- Closes the inner end of a wheel axle and keeps its bearings and gear or spacer clamped together.
- Datum: z = 0 on the end of the clamped stack, z away from the wheel.
- The stack ends in a flat face with a 25 bore: the inner ring of a 6005 ball bearing, 32 outside, on two axles, a hub 40 outside with an 8 wide keyway on the other two. The bearing's outer ring lies flush round the inner one and does not turn with the axle; the washer must not touch it.
- The axle, 25 across, stops 0.5 short of that face and has an M8 thread on its axis, 18 deep.
- Clamping force about 10 kN; side thrust from the wheel about 1 kN.
- It turns with the axle at up to 76 rpm, inside a closed hull beside cables.
- 400 a year.

The washer must press on the stack and not on the axle. The axle stops 0.5 mm short, so a plain flat face does this. An outside diameter of 32 mm matches the smaller face, so it stays off the bearing's outer ring, and is a stock bar size, which leaves only facing, drilling, countersinking and two small chamfers to turn.

It spans the 25 mm opening with a screw pulling at its middle, so I make it 6 mm thick and in 42CrMo4. The countersunk M8 head is 5 mm deep and sits flush, with nothing to catch a cable as it turns. On the keyed hub, 10 kN over about 200 mm² is 50 MPa, and the wheel's side thrust adds only a tenth to that.

The part in FreeCAD (millimetres):

```python
"""Axle washer."""

import FreeCAD as App
import Part
from FreeCAD import Vector

CLEAR = {2: 2.4, 3: 3.4, 4: 4.5, 5: 5.5, 6: 6.6, 8: 9, 10: 11}
DOWN = Vector(0, 0, -1)


def countersink(body, point, way, m, depth, d=0):
    """Seat for an ISO 10642 head, on a clearance hole or one of diameter d."""
    d = d or CLEAR[m]
    size = 1.12 * m - d / 2
    hole = Part.makeCylinder(d / 2, depth, point, way)
    seat = Part.makeCone(d / 2 + size, d / 2, size, point, way)
    return body.cut(hole).cut(seat)


# A round body with the outer corners chamfered
p = Part.makeCylinder(32 / 2, 6)
p = p.makeChamfer(0.5, [e for e in p.Edges if isinstance(e.Curve, Part.Circle)])
p = countersink(p, Vector(0, 0, 6), DOWN, 8, 6)

result = p.removeSplitter()
Part.show(result)
```
